A lead screw stage has its motor fixed to one end of the guide rail. Design the piece between them. Datum: the rail's motor end, its centreline and its underside, which lies on the mounting plate.

- The rail is 7 × 4.7 mm, with an M3 tapped hole 5 mm from its end, and must be held against one fixed side without play.
- The motor's axis is 14.5 mm up. Its face is 28 mm square, with a pilot 22 mm across and 2 high, and four M2.5 threads on a 23 mm square, fitted with cap screws from the slide's side.
- The carriage stops 15 mm before the rail's end. The nut then reaches to 2.6 mm from the rail's end, with its lowest point 9.5 mm up.
- Thrust is 56 N either way along the axis, and motor torque 0.07 N m. The motor weighs 110 g.
- Two M2.5 screws from above fix it to the plate.

Make 600 a year, for clean indoor use.

All the thrust passes through this piece, and it also sets the motor's axis over the rail. I mill it from 6061-T6 block, tumbled and anodised, with foot and plate in one.

The plate is 28.5 mm square and 4 mm thick, with a 22 mm bore for the pilot. The foot is 15 mm long and 7 mm high: with a 1.8 mm pan head on top it reaches 8.8 mm, under the nut. It is 18 mm wide because the lower motor screws' 4.5 mm heads come to 9.25 mm from the centre, which leaves them 0.25 mm.

The rail lies in a 7.02 mm channel. Two M2 set screws press a 0.65 mm leaf, freed by a 1 mm slit, on its side. Channel and slit run on through the plate and open the bottom of the bore.

At the foot's holes 3.65 mm of full-height wall is left. 56 N × 14.5 mm bends it with about 27 MPa, which is low for this alloy.

The model, in CadQuery:

```python
"""Motor bracket."""

import cadquery as cq

AXIS_Z = 14.5
LEAD_IN = 0.3
M2, M2_5, M3 = 2, 2.5, 3
CLEAR = {M2: 2.4, M2_5: 2.9, M3: 3.4}
MOUTH = 0.15  # countersink at a tapped hole
RAIL_W = 7
RAIL_H = 4.7
RAIL_END = 5
FOOT_L, FOOT_H = 15, 7
CHANNEL_PLAY = 0.02  # the set screws bend the leaf across it
LEAF_T, SLIT_W = 0.65, 1
LEAF_X = RAIL_W / 2 + CHANNEL_PLAY
SLIT_X = LEAF_X + LEAF_T
SET_Z, MOUNT_X = 2, 6.5
PLATE_W, PLATE_H, PLATE_T = 28.5, 28.5, 4
MOTOR_FOOT_W = 18
MOTOR_SET_Y = (-10, -2)
MOTOR_HOLES = 23
PILOT_D = 22
FROM_Y = (True, False, False)


def rail_clamp(body, width, screw_y, mount_y, set_ys):
    """What is cut from a foot: the rail's channel, the slit that frees the leaf, and the holes for top, mounting and set screws."""
    reach = FOOT_L + PLATE_T
    channel = (
        cq.Workplane("XZ")
        .moveTo(-RAIL_W / 2, 0)
        .rect(RAIL_W + CHANNEL_PLAY, RAIL_H, centered=False)
        .moveTo(SLIT_X, 0)
        .rect(SLIT_W, RAIL_H, centered=False)
        .extrude(reach, both=True)
    )
    return (
        body.cut(channel)
        .copyWorkplane(cq.Workplane("XY", origin=(0, 0, FOOT_H)))
        .pushPoints([(0, screw_y)])
        .hole(CLEAR[M3], FOOT_H)
        .pushPoints([(MOUNT_X, mount_y), (-MOUNT_X, mount_y)])
        .hole(CLEAR[M2_5], FOOT_H)
        .copyWorkplane(cq.Workplane("YZ", origin=(width / 2, 0, SET_Z)))
        .pushPoints([(y, 0) for y in set_ys])
        .cskHole(M2, M2 + 2 * MOUTH, 90, width / 2 - SLIT_X - SLIT_W)
    )


plate = (
    cq.Workplane("XY")
    .box(PLATE_W, PLATE_T, PLATE_H, centered=FROM_Y)
    .copyWorkplane(cq.Workplane("ZX", origin=(0, PLATE_T, AXIS_Z)))  # NEMA 11 face
    .pushPoints([(0, 0)])
    .cskHole(PILOT_D, PILOT_D + 2 * LEAD_IN, 90, PLATE_T)
    .rarray(MOTOR_HOLES, MOTOR_HOLES, 2, 2)
    .hole(CLEAR[M2_5], PLATE_T)
)
foot = cq.Workplane("XY", origin=(0, -FOOT_L, 0)).box(MOTOR_FOOT_W, FOOT_L, FOOT_H, centered=FROM_Y)

result = rail_clamp(plate.union(foot), MOTOR_FOOT_W, -RAIL_END, -RAIL_END, MOTOR_SET_Y)
```
